Where a robot's cable bundle passes from a fixed stretch to a moving one it has to be gripped without harming the jackets, and two of these parts close round it. The bundle is 35 mm across, padded with foam tape 3 mm over that, and its axis runs 38 mm above the seat; M6 screws stand 26 mm to each side of the axis and pass through both parts. At one of the robot's two clamps, a guide ring outside it is held by M5 screws parallel to the bundle, 27 mm above and below its axis, one into each part. The bundle bends and twists beyond the clamp with every move; 1,200 parts are needed a year.

Two equal halves with the parting through the bundle's axis need only one drawing, and the same block serves above and below. I mill it from acetal, which is smooth against the cables and doesn't corrode.

A half-round groove of 35 mm runs right through. The foam makes the bundle 3 mm larger, so closing the halves squeezes it and grips every cable, not just the thickest. The bundle works against the ends of the groove with every move, and sharp edges there could cut through the foam into the jackets. Both ends are therefore rounded to a radius of 2 mm, which leaves 26 mm of full grip.

The seat fixes the height at 38 mm. That leaves 20.5 mm under the groove, which the M5 thread needs: at 27 mm from the axis it has 7 mm of plastic towards the groove, 5 mm at the groove's rounded end, and 8.5 mm towards the seat. It is 16 mm deep, since plastic threads want length.

A length of 70 mm puts over 5 mm of wall on both sides of each M6 hole. The 30 mm width is the length of the grip with its two rounded ends.

The part in FreeCAD (millimetres):

```python
"""Clamp half. z = 0 is the parting, through the harness."""

import math
import FreeCAD as App
import Part
from FreeCAD import Vector

PITCH = {3: 0.5, 4: 0.7, 5: 0.8, 6: 1, 8: 1.25, 10: 1.5, 12: 1.75}
CLEAR = {3: 3.4, 4: 4.5, 5: 5.5, 6: 6.6, 8: 9, 10: 11, 12: 13.5, 16: 18}
CLAMP_SIZE = (30, 70, 38)
CLAMP_HOLES = 52
SLEEVE_D = 35
CLAMP_MOUTH = 2  # radius of the groove's two ends, where the harness bends
COLLAR_PCD = 54
X = Vector(1, 0, 0)
DOWN = Vector(0, 0, -1)


def tapped(origin, direction, d, depth):
    core, deep = tap_drill(d, depth)
    thread = Part.makeCylinder(d / 2, depth, origin, direction)
    drill = Part.makeCylinder(core / 2, deep, origin, direction)
    point = Part.makeCone(core / 2, 0, 0.18 * core, origin + direction * deep, direction)
    return thread.multiFuse([drill, point]).removeSplitter()


def cleared(points, screw, depth):
    return [Part.makeCylinder(CLEAR[screw] / 2, depth, Vector(x, y, 0), DOWN) for x, y in points]


def tap_drill(d, depth):
    """Diameter and depth of the hole under a thread."""
    pitch = PITCH[d]
    return round(d - pitch + 0.001, 1), depth + math.ceil(2 * pitch + 0.5)


CLAMP_SCREWS = [(0, way * CLAMP_HOLES / 2) for way in (-1, 1)]
CLAMP_HALF_HOLES = cleared(CLAMP_SCREWS, 6, CLAMP_SIZE[2])
CLAMP_HALF_THREAD = tapped(Vector(-CLAMP_SIZE[0] / 2, 0, -COLLAR_PCD / 2), X, 5, 16)

half = Part.makeBox(*CLAMP_SIZE, Vector(-CLAMP_SIZE[0] / 2, -CLAMP_SIZE[1] / 2, -CLAMP_SIZE[2]))
half = half.cut(Part.makeCylinder(SLEEVE_D / 2, 2 * CLAMP_SIZE[0], Vector(-CLAMP_SIZE[0], 0, 0), X))
mouths = [e for e in half.Edges if isinstance(e.Curve, Part.Circle)]
half = half.makeFillet(CLAMP_MOUTH, mouths)  # before the holes, so that only the groove's ends are round
for tool in [*CLAMP_HALF_HOLES, CLAMP_HALF_THREAD]:
    half = half.cut(tool)

result = half
Part.show(result)
```
